Job: to link a pipette's pull-out knob to its measuring piston, and to stop the plunger at the top of its stroke.

Zero is the barrel's stop face, against which the return spring holds the part. A guide bore of 6.00 mm runs from 0 to 6. Above it is a 7.1 mm bore, and below zero a well of 8.5 mm. The knob's spindle stands at 19.5; it has a shoulder 5.5 mm across and a pilot 4.04 mm by 10 long, turns when the volume is set, and lifts out with the knob. The piston is a plain 2.54 mm pin whose upper end lies at zero; it must never loosen. The spring, 7.6 mm outside with 0.6 mm wire, bears at −1.5.

Travel is 13.5 mm down. The stops above take the thumb's excess force, so this part sees about 7.3 N: 6.1 from the spring and 1.2 of seal drag. It stays in the body for steaming at 121 °C. We build 20,000 pipettes a year, with one in each.

Piston and spindle must stay in line through 13.5 mm of travel, so one turned piece holds both. I use 303 stainless, passivated: it machines well and stands the steam.

The shank is 5.94 mm across, which gives 0.03 mm of play each side in the guide. Its 19.5 mm length equals the 6 mm guide plus the travel, so the whole guide still holds it at the bottom of the stroke.

An 8 mm flange, 1.5 thick, meets the stop face above and takes the spring below. A 6 mm spigot under it centres the spring and gives the piston's seat a 1.7 mm wall. The seat is reamed to 2.52 mm for a press of up to 0.02. It is 4.5 deep for 4 mm of grip, so the pin does not bottom.

The top socket is 4.1 mm by 11 deep. The spindle therefore rests on its shoulder, not on the pilot's end, and a countersunk mouth leads it in.

CAD program (build123d, mm):

```python
"""Push rod. From the face of its flange that rests in the barrel; the knob stands on its top, with a pilot in its socket."""

from build123d import *

RUN = 0.06  # play of machined running fits
UP = (Align.CENTER, Align.CENTER, Align.MIN)
DOWN = (Align.CENTER, Align.CENTER, Align.MAX)
TIP_SEAT = 7
TIP_L = 50
CONE_Z = TIP_L - TIP_SEAT  # the cone's end, from which the pipette's heights count
FLANGE_D = 8
SPIGOT_D = 6
SPIGOT_L = 2.5
REST_Z = CONE_Z + 152
ROD_D = 6
ROD_TOP = CONE_Z + 171.5
ROD_FLANGE_T = 1.5
SOCKET_D = 4.1
SOCKET_L = 11
PISTON_GRIP = 4
PISTON_HOLE = 2.52

top, low = ROD_TOP - REST_Z, -ROD_FLANGE_T - SPIGOT_L
with BuildPart() as rod:
    Cylinder((ROD_D - RUN) / 2, top, align=UP)
    Cylinder(FLANGE_D / 2, ROD_FLANGE_T, align=DOWN)
    Cylinder(SPIGOT_D / 2, -low, align=DOWN)
    with Locations((0, 0, top)):
        CounterSinkHole(SOCKET_D / 2, SOCKET_D / 2 + 0.2, SOCKET_L, 60)
    with Locations((0, 0, low)):
        Cylinder(PISTON_HOLE / 2, PISTON_GRIP + 0.5, align=UP, mode=Mode.SUBTRACT)

result = rod.part
```
